Each end of a router's gantry beam stands on a short steel column, and the column on a flat saddle that rides on the rail. We need the foot between column and saddle, right-hand side. Datum: rail axis x = 0, outward positive; beam's back y = 0, forward positive.

- Column: 150 mm square tube, centred on (75, 70). An 8 mm rib stands in front of it at x = 130, from y = 145 to 325. The tube's front wall has an 80 mm hand hole, its middle 134 mm above the foot, to reach the screws inside.
- Saddle below: x = -27 to 170, y = -23.5 to 528.5.
- Cables pass through a 50 mm hole at (103, 70); a moving 25 mm post passes at (86, 185).
- Saddle screws must come out with the column in place: M6 at x = 17.5, y = 12.5, 47.5 and 322.5; M8 at x = 48, y = 55, 110, 165, 212 and 272.
- The drive's push of 2,250 N passes up to the beam, whose middle lies 365 mm above the saddle.
- The column must come off and return to the same place.

40 a year.

The push makes 2,250 x 0.365 = 820 N·m that tries to tip the column along the bed. A long foot keeps the bolt forces low, so the plate runs from y = -15 to 335, 10 mm past column and rib for the welds. In width it stands 8 mm past the column on each side.

It is laser-cut from 20 mm S235 and welded to the column. Welding warps it, so 1 mm is then milled off the underside, leaving 19.

Three M10 screws come up from below into threads inside the column. Three more go down from above through clearance holes in front of it. Over the 285 mm between the outer bolts, tipping pulls with 2.9 kN, about 50 MPa in a single M10. Two reamed 8 mm dowel holes, 155 mm apart, bring the column back to its place.

Holes of 11 and 15 mm let the saddle's M6 and M8 screws out. The post gets a 29 mm hole, 2 mm clear all round.

The model, in OpenSCAD:

```openscad
// Column base right.

$fn = 96;

CLEAR_10 = 11;
COUNTERBORE_6 = 11;
COUNTERBORE_8 = 15;
SLIP = 0.02;
GUIDE_25_HOLES = [35, 35];
Y_BLOCK_YS = [30, 340];
DRIVE_PLATE_X = 48;
DRIVE_PLATE_SCREWS = [55, 110, 165, 212, 272];
FACED_OFF = 1;  // milled off the underside after welding
BASE_XS = [-8, 158];
BASE_YS = [-15, 335];
BASE_T = 20 - FACED_OFF;
FLANGE_DOWEL_D = 8;
COLUMN_BOLTS = [[78, 25], [128, 25], [128, 115]];  // from below
BASE_BOLTS = [[20, 165], [20, 275], [100, 310]];  // from above
BASE_DOWELS = [[78, 120], [78, 275]];
CABLE_WAY = [103, 70];
CABLE_WAY_D = 50;
ROLLER_Y = 185;
POST_X = 86;
POST_D = 25;
CORNER_R = 5;
eps = 0.01;

function corners(size, at = [0, 0]) =
    [for (s = [[-1, -1], [1, -1], [1, 1], [-1, 1]])
        [at[0] + s[0] * size[0] / 2, at[1] + s[1] * size[1] / 2]];

BLOCK_SCREWS = [for (y = Y_BLOCK_YS) each corners(GUIDE_25_HOLES, [0, y])];

module plate() {
    translate([0, 0, -BASE_T / 2])
        linear_extrude(BASE_T)
            offset(r = CORNER_R) offset(delta = -CORNER_R)
                translate([BASE_XS[0], BASE_YS[0]])
                    square([BASE_XS[1] - BASE_XS[0], BASE_YS[1] - BASE_YS[0]]);
}

module drill(places, d) {
    for (p = places)
        translate([p[0], p[1], 0])
            cylinder(d = d, h = BASE_T + 2 * eps, center = true);
}

difference() {
    plate();
    drill([CABLE_WAY], CABLE_WAY_D);
    drill([[POST_X, ROLLER_Y]], POST_D + 4);
    drill(COLUMN_BOLTS, 10);
    drill(BASE_BOLTS, CLEAR_10);
    drill(BASE_DOWELS, FLANGE_DOWEL_D + SLIP);
    // the saddle's screws come out through the base
    drill([for (q = BLOCK_SCREWS) if (q[0] > 0 && q[1] < BASE_YS[1]) q], COUNTERBORE_6);
    drill([for (y = DRIVE_PLATE_SCREWS) [DRIVE_PLATE_X, y]], COUNTERBORE_8);
}
```
